We need the clear pane over the screen of a hand-held workshop tester, 10,000 a year. It lies in a flat recess 1.2 mm deep in the housing's top. Datum is the middle of the recess's front edge, x running back.

- The recess is 76.9 long. Its half width is 23.9 in front, 26 at mid-length and 26.7 at the rear, in a smooth bow; corners are R3 in front and R0.6 behind.
- A trim strip fills the recess from x = 74.2 on.
- A row of moving keys, 10.2 long and 46.4 wide with R1.8 outer corners, comes up through the pane, centred at x = 67.6. Each key can shift 0.2 each way in its hole in the housing.
- The visible screen is 49 x 36.7, centred at x = 29.9.
- A black film 0.2 thick goes on the pane's outer face and must end flush with the housing.

Oily fingers touch the pane, and it is wiped often.

The pane is flat and must stay clear under wiping, so I cut it from hard-coated acrylic sheet. A laser follows the bowed outline without a mould, and leaves no gate mark in view.

The recess is 1.2 deep and the film takes 0.2, so the sheet is 1.0 thick. The outline stays 0.1 inside the recess all round, and 0.1 short of the strip.

One opening serves the whole key row, 0.4 larger than the keys on every side. The keys can shift 0.2 in the housing, and the pane can be bonded 0.1 off centre in its recess: with 0.25 they would overlap by 0.05 at worst and rub, while 0.4 leaves 0.1. The black film needs the same opening, or its edge would overhang the pane's and rub instead; I ask its designer for 0.4 round the keys too. The bridge between keys and strip is only 1.0 wide. I keep it, because it closes the frame round the keys in one piece; the recess floor supports it once bonded, but it needs care in handling before that.

The model, in build123d:

```python
"""Window. The recess's front edge, the brief's datum, is at x = 17.4 here; z = 0 is the housing's top face."""

from build123d import *
from build123d import draft as draft_faces

ADD = Mode.ADD
CUT = Mode.SUBTRACT
SIDES = (1, -1)
FAR = 200  # past every face
GAP = 0.1  # on each side of what a moulding locates
WINDOW_X, WINDOW_HALVES, WINDOW_R = (17.4, 94.3), (23.9, 26, 26.7), (3, 0.6)  # half widths at front, middle and rear
WINDOW_T = 1
MASK_T = 0.2
STRIP_W = 2.7
KEY_X = 85
KEY_L = 10.2
KEY_ROW_HALF = 23.2
KEY_END_R = 1.8
KEY_GAP = 0.4  # round the key row: the keys can shift 0.2, and the pane 0.1
WINDOW_SINK = WINDOW_T + MASK_T
DOWN = Rot(180, 0, 0)


def polygon(plane, points):
    """A sketch through points (u, v), or (u, v, corner radius)."""
    area = sum(a[0] * b[1] - b[0] * a[1] for a, b in zip(points, [*points[1:], points[0]]))
    with BuildSketch(plane) as sketch:
        Polygon(*[p[:2] for p in points[:: 1 if area > 0 else -1]], align=None)
        for u, v, radius in (p for p in points if len(p) > 2 and p[2]):
            fillet(sketch.vertices().sort_by_distance((u, v, 0))[0], radius)
    return sketch.sketch


def span(middle, size):
    return (middle - size / 2, middle + size / 2)


def both(half):
    return (-half, half)


def pad(points, z, draft=0, mode=ADD, edge=0, plane=Plane.XY):
    """An outline (x, y), extruded from z[0] to z[1]; it narrows by the draft on its way, and its far end has edges of radius edge."""
    way, turn = (1, Location()) if z[1] > z[0] else (-1, DOWN)
    with BuildPart() as boss:
        extrude(polygon(Plane.XY, [(x, way * y, *radius) for x, y, *radius in points]), abs(z[1] - z[0]))
        if draft:
            draft_faces(boss.faces().sort_by(Axis.Z)[1:-1], Plane.XY, draft)
        if edge:
            fillet(boss.faces().sort_by(Axis.Z)[-1].edges(), edge)
    add(plane.offset(z[0]) * (turn * boss.part), mode=mode)


def block(x, y, z, r=0, draft=0, mode=ADD, edge=0):
    pad([(x[0], y[0], r), (x[1], y[0], r), (x[1], y[1], r), (x[0], y[1], r)], z, draft, mode, edge)


def window_outline(depth, play=0):
    """The recess for window and strip, depth under the housing's top face; play makes it smaller on every side."""
    stations = (WINDOW_X[0] + play, sum(WINDOW_X) / 2, WINDOW_X[1] - play)
    with BuildSketch(Plane.XY.offset(-depth)) as outline:
        with BuildLine():
            left, right = [ThreePointArc(*[(x, side * (half - play)) for x, half in zip(stations, WINDOW_HALVES)]) for side in SIDES]
            Line(left @ 0, right @ 0)
            Line(left @ 1, right @ 1)
        make_face()
        fillet(outline.vertices().group_by(Axis.X)[0], WINDOW_R[0] - play)
        fillet(outline.vertices().group_by(Axis.X)[-1], WINDOW_R[1] - play)
    return outline.sketch


depth = WINDOW_SINK
thickness = WINDOW_T

with BuildPart() as layer:
    extrude(window_outline(depth, GAP), thickness, dir=(0, 0, 1))
    block((WINDOW_X[1] - STRIP_W - GAP, FAR), both(FAR), both(FAR), mode=CUT)
    block(span(KEY_X, KEY_L + 2 * KEY_GAP), both(KEY_ROW_HALF + KEY_GAP), both(FAR), r=KEY_END_R + KEY_GAP, mode=CUT)

result = layer.part
```
